Through this guard door an operator reaches the carton station of a packing machine. It is one of a pair that closes a bay 1,100 mm wide and 670 mm high. Measure from the hinge post and the bay's mid-height.

- Three hinges stand at 0 and ±240 mm. Each has two M5 screws, 34 mm apart, 19 mm from the post.
- A safety switch's magnet is centred 490 mm from the post and 28 mm below the upper rail. It has two M5 fixings, 48 mm apart.
- The flush pull has a 44 mm barrel and a 54 mm rim.
- The operator must see the carton: at least 250 x 300 mm of clear view, through a 5 mm pane.
- The door opens outward by 140 degrees and must not rub the frame or its partner.
- Edges are handled daily.
- 40 a year.

Half the bay is 550 mm, so the door is 546 x 666 mm, with 2 mm free at the post and rails and 4 mm to its partner. It is a tray of 2 mm DC01 with 25 mm flanges all round, which keep it flat enough for the switch to line up.

Two millimetres is too thin for M5 threads. The six hinge holes are therefore 6.4 mm, for press-in nuts, and the magnet and pane sit on press-in studs in 5 mm holes.

The round-ended window is 340 x 480 mm and leaves about 103 mm of sheet at each side. The 44.5 mm hole for the pull fits there, at mid-height and 47 mm from the free edge, where the lever against the hinges is longest. The sheet is laser cut, its edges are broken 0.3 mm, then it is folded and powder coated.

The part in CadQuery (millimetres):

```python
"""Near short door.

The origin is the middle of the door's outer face, at the bay's mid-height. X runs toward the hinge post, whose face is at x = 275, Y is up, and Z runs into the machine.
"""

import math

import cadquery as cq

DEPTH = 1300
TUBE = 100
SILL_Z = 830
MID_Z = 1600
BAY_Y = DEPTH - 2 * TUBE
SHEET, FLANGE, GAP = 2, 25, 2
EDGE_BREAK = 0.3  # on the cut edges that a hand meets, of pieces too large to tumble
DOOR_W = BAY_Y / 2 - 2 * GAP
SHORT_DOOR_H = MID_Z - SILL_Z - TUBE - 2 * GAP
SHORT_WINDOW = (340, 480)
SHORT_HINGES = [-240, 0, 240]
HINGE_HOLE_X = 19
HINGE_HOLE_Y = 17
PANE_LAP = 30
STUD_IN = 15
PULL_X = 226
PULL_D = 44
SWITCH_X, SWITCH_DOWN, SWITCH_EARS = 215, 28, 24  # door switches
CLINCH_HOLE = {4: 5.4, 5: 6.4, 6: 8.7}


def both(size):
    return -size / 2, size / 2


def flange(start, end, t, high, wider):
    """Folds a flange up from the edge start to end of a sheet that lies on its left, at an inside radius of t."""
    span = cq.Vector(*end) - cq.Vector(*start)
    along, length = span.normalized(), span.Length
    plane = cq.Plane(origin=end, xDir=along.cross(cq.Vector(0, 0, 1)), normal=along * -1)
    s = math.sqrt(0.5)
    bend = (
        cq.Workplane(plane)
        .threePointArc((2 * t * s, 2 * t * (1 - s)), (2 * t, 2 * t))
        .lineTo(t, 2 * t)
        .threePointArc((t * s, 2 * t - t * s), (0, t))
        .close()
        .extrude(length)
    )
    wall = (
        cq.Workplane(plane)
        .workplane(offset=-wider)
        .center(1.5 * t, (2 * t + high) / 2)
        .rect(t, high - 2 * t)
        .extrude(length + 2 * wider)
        .edges("|Z or >Z")
        .filter(lambda e: e.Length() > 2 * t)
        .chamfer(EDGE_BREAK)
    )
    return bend.union(wall)


def hinge_holes(hand, hinges):
    """hand: 1 for a door that hangs on its -x edge."""
    return [(hand * (HINGE_HOLE_X - BAY_Y / 4), y + dy) for y in hinges for dy in both(2 * HINGE_HOLE_Y)]


def actuator_studs(hand, y):
    return [(hand * SWITCH_X + x, y) for x in both(2 * SWITCH_EARS)]


def pane_studs(size):
    x, y = (s / 2 + PANE_LAP - STUD_IN for s in size)
    return [(a, b) for a in (-x, x) for b in (-y, y)]


hand = -1
x, y = DOOR_W / 2 - 2 * SHEET, SHORT_DOOR_H / 2 - 2 * SHEET
window_x, window_y = SHORT_WINDOW

# The face, with its round-ended window
part = (
    cq.Workplane("XY")
    .rect(2 * x, 2 * y)
    .slot2D(window_y, window_x, 90)
    .extrude(SHEET)
    .faces("|Z")
    .edges(
        cq.selectors.BoxSelector(
            (-window_x / 2 - 1, -window_y / 2 - 1, -1),
            (window_x / 2 + 1, window_y / 2 + 1, SHEET + 1),
        )
    )
    .chamfer(EDGE_BREAK)
)

# Four flanges, whose corners nearly close
corners = [(-x, -y, 0), (x, -y, 0), (x, y, 0), (-x, y, 0)]
for start, end in zip(corners, corners[1:] + corners[:1]):
    part = part.union(flange(start, end, SHEET, FLANGE, SHEET - 0.3))

# Holes for the hinges, the pull, the switch's actuator and the pane
stud_holes = actuator_studs(hand, SHORT_DOOR_H / 2 + GAP - SWITCH_DOWN) + pane_studs(SHORT_WINDOW)
for d, points in [
    (CLINCH_HOLE[5], hinge_holes(hand, SHORT_HINGES)),
    (PULL_D + 0.5, [(hand * PULL_X, 0)]),
    (5, stud_holes),
]:
    part = part.cut(cq.Workplane("XY").pushPoints(points).circle(d / 2).extrude(SHEET))

result = part
```
